One push button starts and stops a small dome robot. It is held in the dome's wall and works a switch on a circuit board inside. Distances are from the dome's centre, in mm; the button moves along y, and z is up.

- Dome: inner radius 15.65, with a 6.4 hole on the axis z 6.2. A ring round the hole has outer radius 17.05.
- Switch: plunger tip at y 11.05, 1.7 wide, z 6.9 to 7.7. It works at 1.6 N and bottoms after 0.25.
- Board: edge at y 11.0, z 8.0 to 8.8. The button must not touch it before the switch has bottomed.
- An inner wall, round like the dome, stands behind the button's lower edge, its outer face at radius 13.4 from the dome's upright axis, up to z 3.8.
- A child may push with 10 N.
- It must not fall out or rattle the switch closed.
- It should look like part of the clear dome.
- 30,000 a year.

To match the dome it is clear polycarbonate, moulded.

The head is 6.2 mm across, which leaves 0.1 mm all round in the hole, and ends level with the ring at radius 17.05 mm. Behind it a 7.6 mm flange, 1 mm thick and curved like the dome's inside, is too wide to come out.

A stem reaches in to y 11.3 and leaves 0.25 mm before the plunger, so the button does not rest hard on the switch. A shake takes up that gap, but the button weighs only about 0.12 g and would need over 1000 times gravity to press with 1.6 N. With the switch's own 0.25 mm the travel is 0.5 mm. The board's edge sits in a 1.5 mm high notch with 0.7 mm in front of it, so the switch stops the button first and the board only follows if something gives. The flange is also about 0.7 mm from the inner wall, which limits tilting.

At 10 N the stem bears on about 1.2 mm² of plunger, or 8 MPa. Polycarbonate takes that; the switch needs a test.

CAD program (build123d, mm):

```python
"""Button. The origin is the dome's centre; the button lies on the -y side, so the brief's y distances are negative here."""

import math
from build123d import *

BODY_D = 33.5
DOME_R = BODY_D / 2
SHELL_WALL = 1.1
BUTTON_Z = 6.2
BUTTON_D = 6.2
BUTTON_FLANGE_D = 7.6
BUTTON_PROUD, BUTTON_FLANGE_T = 0.3, 1
PLUNGER_SIZE = (1.7, 1.2, 0.8)
PLUNGER_OUT = 0.65
SWITCH_TRAVEL = 0.25
BUTTON_PLAY = 0.25  # before the switch is touched
BUTTON_TRAVEL = BUTTON_PLAY + SWITCH_TRAVEL
BUTTON_SPARE = 0.2  # the switch ends the button's travel; the main board's edge lies this much further in
STEM_L, STEM_H, STEM_CLEAR = 2.4, 1.2, 0.35  # clear of the main board
BOARD_T = 0.8
MAIN_BOARD_Z = 8
MAIN_BOARD_FLAT = -11
SWITCH_Y = MAIN_BOARD_FLAT + 0.6


def radial(angle, r, z):
    """Sketch plane that faces outward from the dome robot's axis; its y is up."""
    a = math.radians(angle)
    return Plane((r * math.cos(a), r * math.sin(a), z), (-math.sin(a), math.cos(a), 0), (math.cos(a), math.sin(a), 0))


def button_room(d, outer, inner):
    """What lies within a circle about the button's axis, between two spheres."""
    with BuildPart() as room:
        Sphere(outer, rotation=(0, 90, 0))
        Sphere(inner, rotation=(0, 90, 0), mode=Mode.SUBTRACT)
        with BuildSketch(radial(-90, 0, BUTTON_Z)):
            Circle(d / 2)
        extrude(amount=BODY_D, mode=Mode.INTERSECT)
    return room.part


inner = DOME_R - SHELL_WALL - 0.02
with BuildPart() as button:
    add(button_room(BUTTON_FLANGE_D, inner, inner - BUTTON_FLANGE_T))
    add(button_room(BUTTON_D, DOME_R + BUTTON_PROUD, inner - BUTTON_FLANGE_T / 2))
    with BuildSketch(radial(-90, BUTTON_TRAVEL + BUTTON_SPARE - MAIN_BOARD_FLAT, MAIN_BOARD_Z + BOARD_T / 2)):  # room for the main board's edge
        Rectangle(BUTTON_FLANGE_D, BOARD_T + 2 * STEM_CLEAR)
    extrude(amount=-STEM_L, mode=Mode.SUBTRACT)
    with BuildSketch(radial(-90, BUTTON_PLAY + PLUNGER_OUT - SWITCH_Y, MAIN_BOARD_Z - STEM_CLEAR - STEM_H / 2)):  # stem
        RectangleRounded(PLUNGER_SIZE[0], STEM_H, 0.3)
    extrude(amount=STEM_L)

result = button.part
```
